- Large stop button on top of a robotic mower. A light press or a slap must lower a magnet by about 3 mm over a sensor.
- Datum: hinge axis, across the mower; y to the tail, z up.
- Two cradles at x ±34, about 3 mm thick, have 5.3 mm slots for the hinge; keepers close them from above.
- The fixed deck lies at z -4. It has posts under x ±25: at y -8, top at z -2.7, and at y 10, top at z -3.5.
- Spring: 9 mm outside, at y 31, 16 mm long when fitted, pushing up with about 3 N.
- Magnet: 8 mm diameter, 4 mm high, at y 45, its underside at z 0.
- A panel ends at y 6. Its rear wall has an opening for the arms, about 72 mm wide, from the deck up to z 3.6. The opening round the button is 106 mm wide and rounds off to y 61.
- Sun, rain, -10 to 50 °C. 40,000 a year.

The button lives in the sun and must keep its colour unpainted, so it is moulded in ASA, about 2.3 mm thick.

It is a D, 99 mm wide, that fills the opening with 3.5 mm to spare at the sides. A raised pad with a 7° slope gives the hand a target. Two arms, 8 × 5.4 mm, reach forward under the panel to 5 mm pivots.

The arms run on past the hinge. Their ends meet the front posts, which set the rest position against the spring. After 4° the arms meet the rear posts, and the back rim is then only 0.1 mm above the deck. A slap therefore goes into the deck as well as the pivots. At the magnet, 45 mm × sin 4° gives 3.1 mm of fall.

Short ribs stiffen the roots of the arms. The spring seat and the magnet's pocket hang from the roof and are cored out, to keep thick lumps from sinking the visible face. The magnet's core runs right up to the roof, which is 2.3 mm thick: a core that stops at z 13 leaves 4.6 mm of ASA, and the face sinks there. Plain tubes, with bores narrow enough to stop the magnet and to leave the spring a spigot, have walls of 2.4 and 2.8 mm at the roof, where about 1.4 mm is the usual limit, and mark the face with rings. So both bores are wide and the walls are 1.4 mm there. Ribs about 1.2 mm thick cross the bores; they stop the magnet and centre the spring. The magnet's tube is only 1 mm thick at its mouth, so the magnet is glued in, not pressed. A fine grain on the face helps to hide any faint marks that are left. The mould parts through the pivots.

The part in build123d (millimetres):

```python
"""Stop button, drawn in the mower's coordinates: the hinge axis lies at y 166, z 190."""

import math
from build123d import *

DRAFT = 1
MAGNET_D, MAGNET_H, MAGNET_SEAT = 8, 4, 8.2
DECK_Z = 186
ISLAND_HALF, ISLAND_Y = 49.5, (-55.5, 222)
BUTTON_Y, BUTTON_Z, BUTTON_PAD = 175, 202, (36, 183, 215, 211, 7)  # front face, shoulder; half width, y from, y to, height and slope of the raised pad
PAD_BLEND = 3
HINGE_Y = 166
HINGE_Z = 190
HINGE_D = 5
ARM_X = 25
ARM_W = 8
ARM_H = 5.4
CRADLE_X = 34
STOP_SPRING_Y, STOP_SPRING, STOP_MAGNET_Y = 197, (0.6, 9, 16, 26), 211  # wire, outside, fitted and free length


def plate(corners, radius=0.0, grow=0.0):
    """A sketch from corners (x, y) or (x, y, radius), grown outward by grow."""
    spots = [Vector(*c[:2]) for c in corners]
    hand = math.copysign(1, sum(a.cross(b).Z for a, b in zip(spots, spots[1:] + spots[:1])))
    ends = []
    for k, corner in enumerate(corners):
        here = spots[k]
        back, ahead = (spots[k - 1] - here).normalized(), (spots[(k + 1) % len(spots)] - here).normalized()
        convex, half = hand * math.copysign(1, ahead.cross(back).Z), math.radians(back.get_angle(ahead)) / 2
        middle, r = (back + ahead).normalized(), corner[2] if len(corner) > 2 else radius
        here, r = here - middle * (convex * grow / math.sin(half)), max(r + convex * grow, 0.2) if r else 0
        ends.append((here + back * (r / math.tan(half)), here + middle * (r / math.sin(half) - r), here + ahead * (r / math.tan(half))))
    edges = [Edge.make_three_point_arc(*e) for e in ends if (e[0] - e[2]).length > 1e-6]
    edges += [Edge.make_line(a[2], b[0]) for a, b in zip(ends, ends[1:] + ends[:1]) if (a[2] - b[0]).length > 1e-6]
    face = Face(Wire(edges))
    return face if face.normal_at().Z > 0 else -face


def oblong(width, depth, radius=0.0, x=0.0, y=0.0):
    return plate([(x + a * width / 2, y + b * depth / 2) for a, b in ((-1, -1), (1, -1), (1, 1), (-1, 1))], radius)


def extruded(face, root, tip, draft=0.0):
    """A sketch raised from height root to height tip, shrinking by the draft."""
    solid = Solid.extrude(Pos(0, 0, root) * face, (0, 0, tip - root))
    if not draft:
        return solid
    walls = [f for f in solid.faces() if abs(f.normal_at().Z) < 0.5]
    return solid.draft(walls, Plane((0, 0, root), z_dir=(0, 0, tip - root)), draft)


def post(x, y, root, tip, d, draft=DRAFT):
    """A drafted boss or core pin, d across at its tip."""
    return Solid.make_cone(d / 2 + abs(tip - root) * math.tan(math.radians(draft)), d / 2, abs(tip - root), Plane((x, y, root), (1, 0, 0), (0, 0, tip - root)))


def bore(x, y, low, high, d):
    return Solid.make_cylinder(d / 2, high - low, Plane((x, y, low)))


def rib(a, b, root, tip, thick, draft=0.6):
    """A drafted rib from a to b, thick at its tip."""
    a, b = Vector(*a), Vector(*b)
    side = (b - a).normalized().cross(Vector(0, 0, thick / 2 + abs(tip - root) * math.tan(math.radians(draft))))
    return extruded(plate([tuple(p)[:2] for p in (a + side, b + side, b - side, a - side)]), root, tip, draft)


def rounded_top(solid, radius):
    return solid.fillet(radius, solid.faces().sort_by(Axis.Z)[-1].edges())


def half_round(half, front, back, corner):
    """A D with its straight side in front."""
    r = (half**2 + (back - front) ** 2) / (2 * (back - front))
    face = (Pos(0, back - r) * Face(Wire.make_circle(r)) & oblong(4 * r, 2 * r, 0, 0, front + r)).face()
    return face.fillet_2d(corner, [v for v in face.vertices() if abs(v.Y - front) < 1e-4])


def button_body(wall):
    half, front, back, top, slope = BUTTON_PAD
    base = rounded_top(extruded(half_round(ISLAND_HALF - wall, BUTTON_Y + wall, ISLAND_Y[1] - wall, 4 - wall), HINGE_Z, BUTTON_Z - wall, 2), 3.4 - wall)
    pad = extruded(half_round(half + 5 - wall, front - 3.5 + wall, back + 3 - wall, 8 - wall), BUTTON_Z - wall - 0.5, top + 1, 24)
    pad = pad.split(Plane((0, front, top - wall), z_dir=(0, math.tan(math.radians(slope)), 1)), Keep.BOTTOM).solid()
    return base + rounded_top(pad, 3 - wall)


r, seat = HINGE_D / 2, DECK_Z + STOP_SPRING[2]
with BuildPart() as button:
    add(button_body(0))
    shoulder = button.faces().filter_by(Plane.XY).sort_by(Axis.Z)[-1]
    fillet(shoulder.inner_wires()[0].edges(), PAD_BLEND)
    for side in (1, -1):  # arms and pivots
        arm = oblong(ARM_W, BUTTON_Y - HINGE_Y + 12, 0, side * ARM_X, (BUTTON_Y + HINGE_Y) / 2 - 4)
        add(extruded(arm, HINGE_Z - ARM_H / 2, HINGE_Z + ARM_H / 2))
        add(Solid.make_cylinder(r, CRADLE_X - ARM_X + 2.5, Plane((side * ARM_X, HINGE_Y, HINGE_Z), z_dir=(side, 0, 0))))
        add(extruded(oblong(4, ARM_H, 0, side * (CRADLE_X - 3.9), HINGE_Y), HINGE_Z - ARM_H / 2, HINGE_Z + ARM_H / 2))
    # thin tubes, open up to the roof; the ribs across them centre the spring and stop the magnet
    seats = [post(0, STOP_SPRING_Y, 215, seat, STOP_SPRING[1] + 0.6, 0.6) - post(0, STOP_SPRING_Y, seat, 215, 6.7, 0.6),
             post(0, STOP_MAGNET_Y, 215, HINGE_Z, MAGNET_D + 2.2, 0.6) - post(0, STOP_MAGNET_Y, HINGE_Z, 215, MAGNET_D - 0.4, 0.6),
             rib((-3.75, STOP_SPRING_Y), (3.75, STOP_SPRING_Y), 215, seat - 3, 1), rib((0, STOP_SPRING_Y - 3.75), (0, STOP_SPRING_Y + 3.75), 215, seat - 3, 1),
             rib((-4.4, STOP_MAGNET_Y), (4.4, STOP_MAGNET_Y), 215, HINGE_Z + MAGNET_H, 1)]
    gussets = [rib((x, BUTTON_Y - 1), (x, BUTTON_Y + 16), 215, HINGE_Z + 0.6, 1.2) for x in (side * ARM_X + k for side in (1, -1) for k in (-2.8, 2.8))]
    add(button_body(2.3).cut(*seats, *gussets), mode=Mode.SUBTRACT)
    add(bore(0, STOP_MAGNET_Y, HINGE_Z, HINGE_Z + MAGNET_H, MAGNET_SEAT), mode=Mode.SUBTRACT)

result = button.part
```
